Under a pool robot a brush turns at 156 rpm between two of these blocks, close to the pool floor, in sand. With the brush's axis as datum, the chassis's flat roof lies 25.5 mm above it, has holes for 3.5 mm thread-forming screws 24 mm to each side, and is 80 mm wide between walls; the pool floor is 20.5 mm below. The brush's journal, 16 mm in diameter and slightly tapered outward, is free over 17.5 mm beside a shoulder; the block may take 12 mm of that, starting 0.5 mm from the shoulder. If the brush jams, its gear pushes the nearer block sideways with about 210 N and down with about 98 N. We need 60,000 a year.

The block is bearing and bracket in one. Acetal does both: it runs wet against a plastic journal and is stiff enough to hang from two screws. In the jam the journal presses with √(210² + 98²) = 232 N, and 232/(16 × 12) = 1.2 MPa is low.

The bore is 16.5 mm at the shoulder and tapers with the journal, so the clearance stays near 0.26 mm a side along its length. The barrel round it is 22 mm, which leaves 9.5 mm to the pool floor.

A foot 60 mm wide and 3 mm thick lies on the roof. Its top is parallel to the brush's axis, 25.5 mm above it. With 0.6° of draft, like the foot's other sides, it would touch the roof at the outer face and stand 12 × tan 0.6° = 0.13 mm off it at the shoulder's end. The screws would pull it flat, tilt the bore and halve the clearance under the journal there. The slide for the screw holes forms the top, so it needs no draft. The sideways push has a lever of 25.5 mm and the screws stand 48 mm apart, so it adds 210 × 25.5/48 = 112 N to one of them. The downward push adds 98/2 = 49 N to each, so that one carries 161 N. A 2.5 mm web widens from barrel to foot to carry that. It stands at the outer face, where the mould parts; a slide cores the screw holes.

CAD program (build123d, mm):

```python
"""Bearing block."""

from functools import cache
from math import acos, cos, radians, tan
from build123d import *

DRAFT = 0.6
WALL = 2.5
CLEAR = {2.9: 3.2, 3.5: 3.9, 4.2: 4.6}
PULLEY_Z = 127
MODULE = 3
PULLEY_TEETH, IDLER_TEETH, PINION_TEETH = 20, 21, 9
IDLER_Z = PULLEY_Z - MODULE * (PULLEY_TEETH + IDLER_TEETH) / 2
ACTIVE_Z = IDLER_Z - MODULE * (IDLER_TEETH + PINION_TEETH) / 2
JOURNAL_D = 16
BLOCK_X = (139, 151)
BLOCK_SCREW_Y = 24
CHANNEL_Z = 46


def slope(length, draft=DRAFT):
    return abs(length) * tan(radians(draft))


def box(u0, u1, v0, v1, r=0):
    return [(u0, v0, r), (u1, v0, r), (u1, v1, r), (u0, v1, r)]


def flipped(corners, side=-1):
    return [(side * u, *rest) for u, *rest in corners]


def symmetric(half):
    return [*half, *flipped([c for c in half if c[0]])[::-1]]


def contour(corners, grow=0):
    """Lines and arcs round corners (u, v, radius), set out by grow."""
    points = [Vector(*c[:2]) for c in corners]
    turn = 1 if sum(a.cross(b).Z for a, b in zip(points, points[1:] + points[:1])) > 0 else -1
    bends = []
    for k, corner in enumerate(corners):
        into, out = (points[k] - points[k - 1]).normalized(), (points[(k + 1) % len(points)] - points[k]).normalized()
        normals = Vector(into.Y + out.Y, -into.X - out.X) * turn
        point = points[k] + normals * (grow / (1 + into.dot(out)))
        if len(corner) < 3 or not corner[2]:
            bends.append([point])
            continue
        r = max(corner[2] + (grow if into.cross(out).Z * turn > 0 else -grow), 0.25)
        half = acos(into.dot(out)) / 2
        bends.append([point - into * r * tan(half), point + (out - into).normalized() * r * (1 / cos(half) - 1), point + out * r * tan(half)])
    runs = [run for a, b in zip(bends, bends[1:] + bends[:1]) for run in (a, [a[-1], b[0]]) if len(run) > 1]
    return [[(p.X, p.Y) for p in run] for run in runs]


def point(axis, u, v, w):
    return Vector({"x": (w, u, v), "y": (u, w, v), "z": (u, v, w)}[axis])


def lofted(axis, *levels):
    """A solid along an axis, ruled between outlines: each level is (outline, place on the axis)."""
    edge = lambda run: Edge.make_line(*run) if len(run) == 2 else Edge.make_three_point_arc(*run)
    rings = [[[point(axis, *p, w) for p in run] for run in outline] for outline, w in levels]
    faces = [Face(Wire([edge(run) for run in ring])) for ring in (rings[0], rings[-1])]
    for lower, upper in zip(rings, rings[1:]):
        for a, b in zip(lower, upper):
            if len(a) == 2 and abs((a[1] - a[0]).cross(b[0] - a[0]).normalized().dot(b[1] - a[0])) < 1e-8:
                faces.append(Face(Wire.make_polygon([*a, *b[::-1]])))
            else:
                faces.append(Shell.make_loft([Wire([edge(a)]), Wire([edge(b)])], ruled=True).face())
    return Solid(Shell(faces))


def stepped(axis, corners, *levels):
    """One outline, set out by a size at each level: (grow, place on the axis)."""
    return lofted(axis, *[(contour(corners, grow), w) for grow, w in levels])


def pad(axis, corners, root, tip, draft=DRAFT, grow=0):
    """An extrusion that narrows from root to tip."""
    return stepped(axis, corners, (grow, root), (grow - slope(tip - root, draft), tip))


def slab(axis, corners, root, tip, grow=0):
    return pad(axis, corners, root, tip, 0, grow)


def turned(profile, axis="z", at=(0, 0)):
    """A profile of (radius, place on the axis), revolved."""
    face = Face(Wire.make_polygon([point(axis, at[0] + r, at[1], w) for r, w in profile]))
    return Solid.revolve(face, 360, Axis(point(axis, *at, 0), point(axis, 0, 0, 1)))


def peg(axis, at, d, root, tip, draft=DRAFT, chamfer=0):
    """A boss or core pin that narrows from root to tip."""
    r, back = d / 2 - slope(tip - root, draft), chamfer if root > tip else -chamfer
    end = [(r, tip + back), (r - chamfer, tip)] if chamfer else [(r, tip)]
    return turned([(0, root), (d / 2, root), *end, (0, tip)], axis, at)


def hole(axis, at, d, start, end):
    return peg(axis, at, d, start, end, 0)


def handed(*solids, plane=Plane.YZ):
    return [copy for solid in solids for copy in (solid, solid.mirror(plane))]


def join(*features):
    add(list(features), clean=False)


def cut(*features):
    add(list(features), clean=False, mode=Mode.SUBTRACT)


ORIGIN = (0, 0)


@cache
def make_bearing_block():
    """About the active brush's axis."""
    (x0, x1), roof, mid = BLOCK_X, CHANNEL_Z - ACTIVE_Z, sum(BLOCK_X) / 2
    web = symmetric([(8, -5), (BLOCK_SCREW_Y - 6, roof - 1)])
    with BuildPart() as block:
        join(peg("x", ORIGIN, JOURNAL_D + 6, x1, x0), slab("x", web, x1 - WALL, x1), pad("x", box(-BLOCK_SCREW_Y - 6, BLOCK_SCREW_Y + 6, roof - 3, roof + 1), x1, x0))
        cut(slab("z", box(x0 - 1, x1 + 1, -BLOCK_SCREW_Y - 7, BLOCK_SCREW_Y + 7), roof, roof + 2))  # the foot's top has no draft, so that it lies flat on the roof
        cut(peg("x", ORIGIN, JOURNAL_D + 0.5, x0, x1), *handed(hole("z", (mid, BLOCK_SCREW_Y), CLEAR[3.5], roof - 4, roof + 1), plane=Plane.XZ))
    return block.part


result = make_bearing_block()
```
